People lean on the panelled back of a hall bench. A hidden member behind it must tie the panels to the rail above them. Heights are from that rail's lower edge, widths from the centreline.

1. The rail above is 88 mm high and 18 mm thick. Panels, a 60 mm centre stile and two outer stiles, from 435 mm outward, share its rear plane.
2. The panels' top framing is a full 18 mm thick only from 10 to 52 mm below its top edge.
3. The unit's sides are 954 mm apart inside.
4. A mirror's backing sheet starts 56 mm up.
5. Two people leaning push back with 190 N each at this level, 232 mm either side.
6. It is dry here, and nobody sees it.

We build 20,000 units a year, with one in each.

Spanning 912 mm between its outer screws, the member sees 190 × 0.224 = 43 Nm. In 22 mm MDF, 130 mm high, that gives about 4 MPa, even if the rail above gives no help.

It laps 33 mm up that rail and 97 mm down behind the panels. Its length of 940 mm leaves 7 mm at each end, so it drops between the sides without fitting.

Eleven countersunk holes take 35 mm screws, which pass through 22 mm and hold in 13 mm of the 18 mm pieces in front. Seven lie in a row 31.5 mm down, in the middle of the panel framing's thick band: one in each of the three stiles and two in each panel. Four more catch the rail above.

The board is only sawn and bored. Dry and out of sight, it stays bare.

CAD program (OpenSCAD, mm):

```openscad
// Back rail, drawn flat about its own middle, which lies 32 mm below the lower edge of the rail above; z points to the rear.

$fn = 96;

BOARD = 18;
RAIL_T = 22;  // the rails behind the panels
WIDTH = 990;
SEAT_TOP = 522;
STILE = 60;
PANEL_OPENING = 855;
OPENING = WIDTH - 2 * STILE;
INSIDE = WIDTH - 2 * BOARD;
STILE_X = (WIDTH - STILE) / 2;
PANEL_TOP = SEAT_TOP + PANEL_OPENING;
PANEL_GAP = 0.5;
FRAME_CHAMFER = 10;
VALLEY_FROM = 52;
PANEL_H = PANEL_OPENING - 2 * PANEL_GAP;
PANEL_X = (OPENING + STILE) / 4;
PANEL_Z = SEAT_TOP + PANEL_OPENING / 2;
BACK_RAIL = 130;
BACK_RAIL_LAP = 33;
END_GAP = 7;
RAIL_L = INSIDE - 2 * END_GAP;
HOOK_PITCH = 168;
GRID = 32;
CLEARANCE = 4.5;
SINK = 8.2;
eps = 0.01;

function around(middle, steps) = [for (step = steps) for (way = [-1, 1]) middle + way * step];

BACK_RAIL_Z = PANEL_TOP + BACK_RAIL_LAP - BACK_RAIL / 2;
STILE_SCREW_X = STILE_X - BOARD / 2;
PANEL_SCREW_Z = PANEL_Z + PANEL_H / 2 - (FRAME_CHAMFER + VALLEY_FROM) / 2;

// the rail's own y points down the bench
SHORT_SCREWS = concat(
    [for (x = concat([0], around(0, concat([STILE_SCREW_X], around(PANEL_X, [3 * GRID])))))
        [x, BACK_RAIL_Z - PANEL_SCREW_Z]],
    [for (x = around(0, [HOOK_PITCH / 2, 1.5 * HOOK_PITCH]))
        [x, BACK_RAIL_Z - (PANEL_TOP + BACK_RAIL_LAP / 2)]]
);

length = RAIL_L;
width = BACK_RAIL;
thickness = RAIL_T;

// countersunk 90 degree screw hole, sunk into the top face
module screw_hole() {
    cylinder(h = thickness + 2 * eps, d = CLEARANCE, center = true);
    translate([0, 0, thickness / 2 - SINK / 2])
        cylinder(h = SINK / 2 + eps, r1 = 0, r2 = SINK / 2 + eps);
}

difference() {
    cube([length, width, thickness], center = true);
    for (p = SHORT_SCREWS)
        translate(p) screw_hole();
}
```
